- Seats a drone's motor on the end of its arm. Datum: the motor's axis, with x along the arm.
- Above: a motor foot 41 mm across, with four M3 threads on a 25 mm circle and, midway between them, four 10 mm cooling vents at radius 14 mm. The motor may be turned about its axis. A shaft clip, 8 mm across, stands 1.2 mm out of the foot.
- Below: two clamps at x ±24.5 mm, each 8 mm long and 33 mm wide, with bolts at y ±13 mm. One clamp has an M3 thread on the arm's line for a locking screw.
- The arm is a 20 mm tube; its axis lies 12 mm below the clamps' top faces.
- Three leads pass down in a 12 mm rubber sleeve at x -13 mm.
- Thrust up to 25 N, torque up to 0.6 N m, with vibration, outdoors.
- 200 a year.

The plate spans 49 mm between clamps and carries 25 N, so 2 mm of 6061 is enough. It is flat, and the laser cuts outline and holes in one go; deburring and anodising follow.

The tube's top lies only 2 mm under the plate, while an M3 cap head is 3 mm high. So the motor screws go at 45° to the arm, where the round tube falls away beneath them.

The outline is a 58 x 34 mm rectangle over the clamps, joined to a 43 mm disc under the motor by 8 mm radii. A 10 mm hole frees the shaft clip. Two 10 mm holes and two 12 mm holes lie under the four vents; three stay open for cooling, and one of the larger pair takes the lead sleeve.

Each end has three 3.4 mm holes, two for clamp bolts and one for the locking screw. The plate is symmetrical, so it cannot be fitted the wrong way round.

The model, in CadQuery:

```python
"""Motor plate."""

import math
import cadquery as cq

CLAMP_W = 33
CLAMP_T = 8
CLAMP_BOLTS = 26
TIP_CLAMP_PITCH = 49
WIRE_HOLE_D = 12
LEAD_WAY_R = 13  # from the motor's axis to where its leads go down into the arm
M3_CLEAR = 3.4
PLATE_T = 2
MOTOR_D = 41
FOOT_PCD = 25
SHAFT_RELIEF_D = 10
VENT_R, VENT_D = 14, 10


def polar(radius, angle):
    return radius * math.cos(math.radians(angle)), radius * math.sin(math.radians(angle))


MOTOR_SCREWS = [polar(FOOT_PCD / 2, 45 + 90 * k) for k in range(4)]

outline = (
    cq.Workplane("XY")
    .rect(TIP_CLAMP_PITCH + CLAMP_T + 1, CLAMP_W + 1)
    .extrude(PLATE_T)
    .edges("|Z")
    .fillet(3)
    .union(cq.Workplane("XY").circle(MOTOR_D / 2 + 1).extrude(PLATE_T))
    .edges("|Z")
    .filter(
        lambda e: abs(e.Center().x) < MOTOR_D / 2 - 2
        and abs(abs(e.Center().y) - (CLAMP_W + 1) / 2) < 0.01
    )
    .fillet(8)
)

plate = (
    outline.faces(">Z")
    .workplane(origin=(0, 0, 0))
    .pushPoints(MOTOR_SCREWS)
    .hole(M3_CLEAR)
    .rarray(TIP_CLAMP_PITCH, CLAMP_BOLTS / 2, 2, 3)
    .hole(M3_CLEAR)
    .pushPoints([(0, 0)])
    .hole(SHAFT_RELIEF_D)
    .pushPoints([(0, -VENT_R), (0, VENT_R)])
    .hole(VENT_D)
    .pushPoints([(-LEAD_WAY_R, 0), (LEAD_WAY_R, 0)])  # one takes the lead sleeve, whichever way round the plate lies
    .hole(WIRE_HOLE_D)
)

result = plate
```
